Between the heel bracket and the foot plate of a leg-exercise machine sits an adapter that lets the foot swivel and be clamped. Positions are from the swivel axis.

- Behind it: the bracket's flat web, covering 22 mm above the axis to 32 mm below, with a curved slot for a 4 mm stop pin at 14 mm radius, below the axis. The slot lets the foot swivel 15° each way.
- Through it: an M6 clamp screw on the axis, put in from the front. It must not turn when the knob behind the bracket is turned.
- In front: a sheet with four M4 threads at ±12 mm across, 36 mm above and 44 mm below. The screws come from behind, with 9 mm washers. At fitting, the sheet is shifted up to 5 mm up or down. An upright opening in it, 24 x 12 mm, takes the clamp screw's head.
- An 8 mm hole in that sheet, 44 mm above the axis, stays open.
- Load: 100 N, 170 mm above the axis. 1,000 a year.

A flat plate does it, laser-cut from 5 mm 5052. The M6 hole is tapped, so the screw sits in five turns of thread with thread lock and stays still while the knob turns. A 4 mm hole 14 mm below it holds the stop pin.

The M4 heads lie on the rear face and must miss the bracket's web. That and the sheet's open hole set the height: the plate runs from 59 mm above the axis to 62 mm below, so washers and heads clear the web's edges while the foot is straight. Turned 15°, they don't always. With the sheet 5 mm down, 0.3 mm is left at the upper edge. With the sheet 5 mm up, a lower washer comes to 39 cos 15° - 12 sin 15° - 4.5 = 30.1 mm below the axis, 1.9 mm into the web, and stops the foot at about 9°. So the bracket's designer is asked to cut the web's lower edge back from 32 to 29 mm below the axis, which leaves 1.1 mm. Two upright slots, 96 x 4.5 mm, take the four screws and give more than 5 mm of shift each way. A third, short slot lies low on the centre line.

The plate is 44 mm wide. Bent over the web's upper edge, it would see 100 N x 148 mm / 146 mm³ = 101 MPa if it worked alone, against a yield of 193 MPa. A round 8 mm hole at 44 mm would keep the sheet's hole fully open only while the sheet is unshifted: 5 mm up or down, 3 mm of the 8 is left. So the plate has an upright slot there, 9 x 19 mm, centred at 44 mm. The sheet's hole sweeps 8 x 18 mm, and the 0.5 mm all round takes up the screws' play in their slots. The plate's top edge lies 5.5 mm above this slot. Beside the slot, at the upper screws with the sheet 5 mm up, the plate alone would see 100 N x 129 mm / 107 mm³ = 121 MPa, still under the yield. The plate stays unpainted, because paint would creep under the clamp.

CAD program (build123d, mm):

```python
"""Slotted plate. y runs across and z up from the swivel axis; x runs forward, from a zero 63 mm in front of the plate's rear face."""

from math import radians, sin, tan
from build123d import *

SIDES = (-1, 1)
X = Vector(1, 0, 0)
Z = Vector(0, 0, 1)
PITCH = {3: 0.5, 4: 0.7, 5: 0.8, 6: 1.0, 8: 0.75}  # M8 is a fine thread
PLATE_T = 4
STIRRUP_X = -65.5
STIRRUP_T = 5
DOCK_HOLE_Z = 44
DOCK_SLOT = (19, 9)  # keeps the sheet's 8 mm hole open when the sheet is shifted 5 mm up or down
SLOT_SCREWS = [(s * 12, z) for z in (-44, 36) for s in SIDES]
SWIVEL_STOP_R = 14


def rounded(corners, closed=True):
    """Edges through (x, y) or (x, y, radius) corners."""
    points, runs = [Vector(*c[:2]) for c in corners], []
    for k, (corner, p) in enumerate(zip(corners, points)):
        if len(corner) < 3:
            runs.append([p])
            continue
        a, b = (points[k - 1] - p).normalized(), (points[(k + 1) % len(points)] - p).normalized()
        half = radians(a.get_angle(b)) / 2
        leg = corner[2] / tan(half)
        runs.append([p + a * leg, p + (a + b).normalized() * (corner[2] / sin(half) - corner[2]), p + b * leg])
    edges = []
    for k, run in enumerate(runs):
        edges += [Edge.make_three_point_arc(*run)] if len(run) > 1 else []
        following = runs[(k + 1) % len(runs)][0]
        if (closed or k < len(runs) - 1) and (following - run[-1]).length > 1e-6:
            edges.append(Edge.make_line(run[-1], following))
    return edges


def outline(corners, inset=0):
    wire = Wire(rounded(corners))
    return Face(wire.offset_2d(-inset, kind=Kind.INTERSECTION) if inset else wire)


def hole(at, along, d, depth, kind="drill"):
    """kind: drill, ream, tap (through) or blind tap; a thread is drawn at its major diameter."""
    return {"at": Vector(at), "along": Vector(along), "d": d, "depth": depth, "kind": kind}


def drill(holes):
    tools = [Solid.make_cylinder(h["d"] / 2, h["depth"], Plane(h["at"], z_dir=h["along"])) for h in holes]
    tools += [Solid.make_cylinder((h["d"] - PITCH[h["d"]]) / 2, h["depth"] + 3 * PITCH[h["d"]], Plane(h["at"], z_dir=h["along"])) for h in holes if h["kind"] == "blind tap"]
    if tools:
        add(tools, mode=Mode.SUBTRACT)


def k_factor(radius, t):
    return 0.38 if radius <= t else 0.43 if radius <= 3 * t else 0.5


def allowance(angle, radius, t):
    return radians(abs(angle)) * (radius + k_factor(radius, t) * t)


def bend_frame(bend, t, share=1):
    """A bend's start line in the flat, and how far what lies behind that share of it is carried."""
    x, skew, angle, radius = bend
    arc, height = allowance(angle, radius, t), radius + t if angle > 0 else -radius
    start = Pos(x, 0, 0) * Rot(0, 0, skew + 180 * (x < 0)) * Pos(-arc / 2, 0, 0)
    return start, start * Pos(0, 0, height) * Rot(0, -angle * share, 0) * Pos(-arc * share, 0, -height) * start.inverse()


def fold(flat, bends, t, place=Plane.XY):
    """Sheet metal feature: thickens a flat pattern and folds it outward from x = 0."""
    def behind(frame):
        return frame * Face.make_rect(3000, 3000, Plane((1500, 0, 0)))

    def thick(shape):
        return [Solid.extrude(f, Z * t) for f in shape.faces()]

    base, solids = flat.face(), []
    for wing in ([b for b in bends if b[0] > 0], [b for b in bends if b[0] < 0]):
        carried, rest = Location(), None
        for bend in wing:
            start, carry = bend_frame(bend, t)
            arc, part = allowance(*bend[2:], t), rest or base
            before = part.cut(behind(start)).face()
            ends = [v for v in (start.inverse() * before).vertices() if abs(v.X) < 1e-4]
            low, high, shift = min(v.Y for v in ends), max(v.Y for v in ends), -arc * tan(radians(bend[1]))
            sections = [bend_frame(bend, t, k / 6)[1] * start * Wire.make_polygon([(arc * k / 6, y + shift * k / 6, z) for y, z in ((low, 0), (high, 0), (high, t), (low, t))]) for k in range(7)]
            axis = Plane(start * Pos(0, 0, bend[3] + t if bend[2] > 0 else -bend[3]))
            curve = Solid.make_loft(sections) if bend[1] else Solid.revolve(Face(sections[0]), abs(bend[2]), Axis(axis.origin, axis.y_dir * (-1 if bend[2] > 0 else 1)))
            solids += [carried * s for s in (curve, *(thick(before) if rest else []))]
            base, rest = base if rest else before, part.cut(behind(start * Pos(arc, 0, 0) * Rot(0, 0, 180))).face()
            carried *= carry
        solids += [carried * s for s in thick(rest)] if rest else []
    solids += thick(base)
    add(place * (solids[0].fuse(*solids[1:], tol=1e-4) if solids[1:] else solids[0]))


def box_corners(x0, x1, y0, y1, *r):
    return [(x0, y0, *r), (x1, y0, *r), (x1, y1, *r), (x0, y1, *r)]


def sheet(flat, bends=(), t=PLATE_T, place=Plane.XY, holes=()):
    """What the model and the laser program of a sheet piece share."""
    return {"flat": flat.sketch, "bends": list(bends), "t": t, "place": place, "holes": list(holes)}


def slotted_plate_pattern():
    face = STIRRUP_X + STIRRUP_T / 2
    with BuildSketch() as flat:
        add(outline(box_corners(-22, 22, -62, 59, 20)))
        with Locations([(y, -4) for y, _ in SLOT_SCREWS[:2]]):
            SlotOverall(96, 4.5, rotation=90, mode=Mode.SUBTRACT)
        with Locations((0, -42)):
            SlotOverall(26, 4.5, rotation=90, mode=Mode.SUBTRACT)
        with Locations((0, DOCK_HOLE_Z)):
            SlotOverall(*DOCK_SLOT, rotation=90, mode=Mode.SUBTRACT)
    return sheet(flat, t=STIRRUP_T, place=Plane.YZ.offset(face), holes=[hole((face, 0, 0), X, 6, STIRRUP_T, "tap"), hole((face, 0, -SWIVEL_STOP_R), X, 4, STIRRUP_T)])


pattern = slotted_plate_pattern()

with BuildPart() as p:
    fold(pattern["flat"], pattern["bends"], pattern["t"], pattern["place"])
    drill(pattern["holes"])

result = p.part
```
